- Fixed part from which a stabilised camera unit hangs under a helicopter's nose.
- Datum: pan axis; z = 0 at the pan motor's upper mounting face, z up.
- Above: four rubber isolators with M3 threads at (±30, ±30), lower faces at z = 56.
- Below: a 46 mm motor with M3 threads at (±7, ±16). Its lead comes up at x = 18.
- Inside: a slip ring whose 29 mm flange must sit at z = 8, with screws at x = ±11. Its body rises 22 mm above the flange's seat, and its 6 mm shaft passes down the axis.
- Load: 1 kg of camera unit at 14 g in a hard landing, 137 N; motor torque up to 0.3 N m.
- Dry air, 0 to 40 °C, constant vibration. 50 a year.

The isolators sit 56 mm above the motor, and the slip ring needs the space between them. A cup fits: the motor screws to its floor, the slip ring stands inside, and a flange at the rim meets the isolators.

Powder-printed PA12 makes cup, flange and screw bosses in one piece without tooling, which suits 50 a year. Milling it from solid would turn most of the block into chips.

The cup is 54 mm across with a 2 mm wall. In a hard landing the wall carries 137 N over 327 mm², only 0.4 MPa, so handling and printing set its thickness. Floor and flange are 4 mm, because screws clamp them. The flange is 72 mm square, leaving 6 mm outside each isolator's axis.

Two 6 mm bosses lift the slip ring to z = 8 and take self-tapping screws in 2.3 mm pilots. An 11 mm hole clears the shaft, and a 5 mm hole passes the motor's lead.

CAD program (CadQuery, mm):

```python
"""Gimbal base. Hangs on four isolators and holds pan motor and slip ring."""

import cadquery as cq

CROSS_BAR = 8
CROSS_BAR_Z = 286
NOSE_BEAM_Z = CROSS_BAR_Z + CROSS_BAR / 2
BIG_MOTOR = (46, 22, 10, 3, (7, 16))
PAN_Z, ISOLATOR, ISOLATOR_PITCH, MOTOR_LEAD = 200, 12, 30, 18

PAN_TOP = PAN_Z + BIG_MOTOR[1]
BASE_H = NOSE_BEAM_Z - ISOLATOR - PAN_TOP

p = ISOLATOR_PITCH
motor_x, motor_y = BIG_MOTOR[4]
floor = cq.Workplane("XY")

cup = (
    cq.Workplane("XZ")
    .moveTo(5.5, 0)
    .lineTo(25, 0)
    .tangentArcPoint((27, 2), relative=False)
    .lineTo(27, BASE_H)
    .lineTo(25, BASE_H)
    .lineTo(25, 5)
    .tangentArcPoint((24, 4), relative=False)
    .lineTo(5.5, 4)
    .close()
    .revolve(360, (0, 0, 0), (0, 1, 0))
)

flange = (
    cq.Workplane("XY", origin=(0, 0, BASE_H - 4))
    .rect(2 * (p + 6), 2 * (p + 6))
    .extrude(4)
    .edges("|Z")
    .fillet(6)
    .faces(">Z")
    .workplane()
    .hole(2 * 25)
    .faces(">Z")
    .workplane(origin=(0, 0, BASE_H))
    .rarray(2 * p, 2 * p, 2, 2)
    .hole(3.6)
)

result = (
    cup.union(flange)
    .copyWorkplane(floor)
    .rarray(2 * motor_x, 2 * motor_y, 2, 2)
    .circle(3.6 / 2)
    .cutBlind(4)
    .copyWorkplane(floor)
    .center(MOTOR_LEAD, 0)
    .circle(5 / 2)
    .cutBlind(4)
    .copyWorkplane(cq.Workplane("XY", origin=(0, 0, 4)))
    .pushPoints([(11, 0), (-11, 0)])
    .circle(6 / 2)
    .extrude(4)
    .copyWorkplane(floor)
    .pushPoints([(11, 0), (-11, 0)])
    .circle(2.3 / 2)
    .cutBlind(8)
)
```
